The vacuum alarm of a glazing robot sits in a sheet-steel box on the mast, and its lid carries what the operator must see and hear. The box's rim is 168 x 188 mm with an opening of 152 x 160 mm, cut off by 22 mm at the corners; a foam gasket lies on it, and screws of 4.2 mm enter the rim at 70 mm sideways and 80 mm up and down from the middle. On the lid go two vacuum switches, which snap into 31 mm square holes in 2 mm sheet and have 36 mm bezels, a 12 mm lamp for each, and a 22 mm buzzer with a 27 mm nut behind. It stands in the rain. 200 a year.

The switches' clips call for 2 mm sheet, so the lid is flat DC01 of that thickness, laser-cut and powder coated. It needs no folded edge: it covers the whole rim, 168 x 188 mm, and the gasket seals underneath.

The four 4.8 mm screw holes fall in the rim's corners, outside the cut-off opening. But the rim reaches inward from the box's walls, so the screws end inside the box, and water that follows one gets in. Each screw therefore needs a rubber-faced sealing washer under its head, and a length of 13 mm to hold in the rim with the washer there. Four such screws, 4.2 x 13, and their washers are asked of the designer who chooses the box's fasteners.

Nor do the switches seal their own square holes: rain would creep in behind a bezel that lay dry on the sheet. Each bezel overlaps its hole by 2.5 mm all round, and is bedded there on a bead of neutral-cure silicone when its switch is snapped in. The bead squeezes flat, so the clips still catch behind the sheet.

Each lamp stands directly above the switch of its own circuit, in two columns 59 mm apart, so a lit lamp points to its reading. The bezels leave 23 mm between them. The buzzer takes the remaining side, 60 mm from the middle. Its nut's corners reach 75.6 mm and just pass inside the opening's edge at 76.

The 12.5 and 22.5 mm holes leave room for the coating.

CAD program (CadQuery, mm):

```python
"""Box lid."""

import cadquery as cq

THIN = 2
BOX_SIZE = (168, 183)
LID_L = 188
GAUGES, LAMPS, BUZZER = [(-45, -22), (14, -22)], [(-45, 24), (14, 24)], (60, 8)
LID_SCREWS = [(x, y) for x in (-70, 70) for y in (-80, 80)]


def lid_sheet(t, screw_hole):
    return (
        cq.Workplane("XY")
        .box(BOX_SIZE[0], LID_L, t, centered=(True, True, False))
        .edges("|Z")
        .fillet(3)
        .faces(">Z")
        .workplane(origin=(0, 0, 0))
        .pushPoints(LID_SCREWS)
        .hole(screw_hole)
    )


def make_box_lid():
    # the switches' bezels are bedded on silicone round these
    gauge_holes = (
        cq.Workplane("XY")
        .pushPoints(GAUGES)
        .box(31, 31, THIN, centered=(True, True, False))
        .edges("|Z")
        .fillet(1)
    )
    return (
        lid_sheet(THIN, 4.8)
        .pushPoints(LAMPS)
        .hole(12.5)
        .pushPoints([BUZZER])
        .hole(22.5)
        .cut(gauge_holes)
    )


result = make_box_lid()
```
